Two identical plates, 84 mm apart, form the tilting head of a ball thrower; 800 are needed a year. From the pivot, with x back along the ball's line and y up, each holds an 8.03 mm pressed pin at (0, 0), tie rods with M3 ends at (8, ±43) and a ball guide with M4 threads at (148, −37) and (170, −36). A gear sector is bolted to one of them by two M4 screws at 72 mm radius, ±28°, and set by two 4 mm dowels at ±14°. On the other plate, the screw hole at +28° takes the M4 screw of a stop pin. Two launch wheels of 90 mm have fixed M12 axles with flats 10.5 mm apart, at (96, ±79); the upper one adjusts 4 mm inward and 3 mm outward. Each throw pushes each axle back with about 100 N, shared by both plates, and a pin carries up to 300 N, 20.4 mm outside its plate. A wheel must come out without parting the plates.

A wheel that leaves an assembled head needs open slots, and the throw shows which way they may open. Its push goes backward, so I open them to the front and close them behind the axle. Each axle enters, passes 15 mm back under a hook and moves into a slot 10.9 mm wide, which holds its flats against turning.

The lower slot ends where the axle belongs. The upper one lets it sit from 75 to 82 mm above the ball's line; there only the clamped nuts hold the setting. The slot runs on down to the entry, with no stop at 75 mm, so the gap between the wheels is measured and kept at 64 mm or more. If both nuts loosen, the upper axle can sink into the entry and slide out forward; they take medium threadlocker, renewed at each setting.

Both entries lie 67 mm from the ball's line, 8 mm inside the upper axle's lowest setting. With an axle at 79 mm, its 5.8 mm flat ends 81.9 mm from the ball's line. Entries at 75 mm would start the slot's front wall at 81.7 mm; it would catch 0.2 mm, and the nuts alone would keep either axle from turning. At its lowest setting the upper axle would also stand in the open entry. With the entries at 67 mm the wall starts at 73.7 mm; it catches at least 4.2 mm of the flat at every setting, and the hook stays in front of the axle.

The plate is 3 mm 6061, laser-cut, with pin and dowel holes reamed for position. At the pivot, the pin's load bends it with 300 × 20.4 = 6,120 N mm, half of it above the pin and half below. The band there is 25 mm wide without the hole and sees 3,060/(25 × 3²/6) = 82 MPa, well under the yield. Five round windows take out about 30 g. The largest leaves 6.8 mm of plate below the upper entry; if that strip alone took a throw's 50 N per plate, with the axle at 82 mm, it would see 50 × 24.6/(3 × 6.8²/6) = 53 MPa.

Both plates have the sector's holes, so one pattern serves left and right.

The part in OpenSCAD (millimetres):

```openscad
// Head plate.
// Its x runs back along the ball's line. Each axle hooks into a dropout from the front; the lower axle lies at the end of its own, and the upper one sets the gap from 64 to 71.

$fn = 96;

CLEARANCE_3 = 3.4;
CLEARANCE_4 = 4.5;
PLATE_T = 3;
TIE_AT = [8, 43];
PLATE_PLAN = [[-12, 14, 10], [2, 50, 8], [86, 98, 14], [116, 98, 14], [124, 40, 20], [186, -4, 14], [181, -52, 8], [116, -98, 14], [86, -98, 14], [2, -50, 8],
              [-12, -14, 10]];
PLATE_WINDOWS = [[38, 0, 34], [38, 41, 24], [38, -41, 24], [100, 36, 36], [142, -4, 34]];
NIP_Y = 96;
NIP_GAP = 68;
WIDEST_GAP = 71;
WHEEL_D = 90;
WHEEL_Z = (NIP_GAP + WHEEL_D) / 2;
DROPOUT_Z = WHEEL_Z - 12;  // the entries lie 8 inside the lowest setting, so that the slots' front walls catch the flats
DROPOUT_HOOK = 15;
SPINDLE_THREAD = 12;
SPINDLE_FLATS = 10.5;
PIVOT_BEARING = [8, 16, 5, 10.6];
SECTOR_SCREW_R = 72;
SECTOR_SCREWS = [-28, 28];
SECTOR_DOWELS = [-14, 14];
SCOOP_SCREWS = [[148, -37], [170, -36]];

function unit(v) = v / norm(v);
function polar(r, angle) = [r * cos(angle), r * sin(angle)];

// The points of a corner at p, between its neighbours, rounded to radius r.
function corner(before, p, after, r) =
    r == 0 ? [p] :
    let (a = unit(before - p), b = unit(after - p),
         half = acos(a * b) / 2,
         centre = p + unit(a + b) * r / sin(half),
         start = p + a * r / tan(half) - centre,
         from = atan2(start.y, start.x),
         sweep = (180 - 2 * half) * sign(cross(-a, b)),
         steps = max(2, ceil(abs(sweep) * $fn / 360)))
    [for (i = [0 : steps]) centre + polar(r, from + sweep * i / steps)];

// A face inside corners [x, y, radius].
module rounded(corners) {
    n = len(corners);
    points = [for (c = corners) [c.x, c.y]];
    polygon([for (k = [0 : n - 1])
        each corner(points[(k + n - 1) % n], points[k], points[(k + 1) % n], corners[k][2])]);
}

module holes(d, places)
    for (p = places) translate(p) circle(d = d);

TIES = [TIE_AT, [TIE_AT.x, -TIE_AT.y]];
SECTOR_HOLES = [for (a = SECTOR_SCREWS) polar(SECTOR_SCREW_R, a)];
DOWEL_HOLES = [for (a = SECTOR_DOWELS) polar(SECTOR_SCREW_R, a)];

// A hooked slot, open to the front, whose far end takes an axle at y = far.
module dropout(far) {
    flat = SPINDLE_FLATS / 2 + 0.2;
    half = SPINDLE_THREAD / 2 + 0.2;
    hook = NIP_Y - DROPOUT_HOOK;
    rounded([[0, DROPOUT_Z - half, 0], [NIP_Y + flat, DROPOUT_Z - half, 2.5], [NIP_Y + flat, far + half, 2.5], [NIP_Y - flat, far + half, 2.5],
             [NIP_Y - flat, DROPOUT_Z + half, 0.5], [hook, DROPOUT_Z + half, 2], [hook, 120, 0], [0, 120, 0]]);
}

module head_plate()
    linear_extrude(PLATE_T)
        difference() {
            rounded(PLATE_PLAN);
            holes(PIVOT_BEARING[0], [[0, 0]]);
            holes(CLEARANCE_3, TIES);
            holes(CLEARANCE_4, concat(SCOOP_SCREWS, SECTOR_HOLES));
            holes(4, DOWEL_HOLES);
            for (w = PLATE_WINDOWS) holes(w[2], [[w.x, w.y]]);
            dropout(WHEEL_Z + WIDEST_GAP - NIP_GAP);
            mirror([0, 1]) dropout(WHEEL_Z);
        }

head_plate();
```
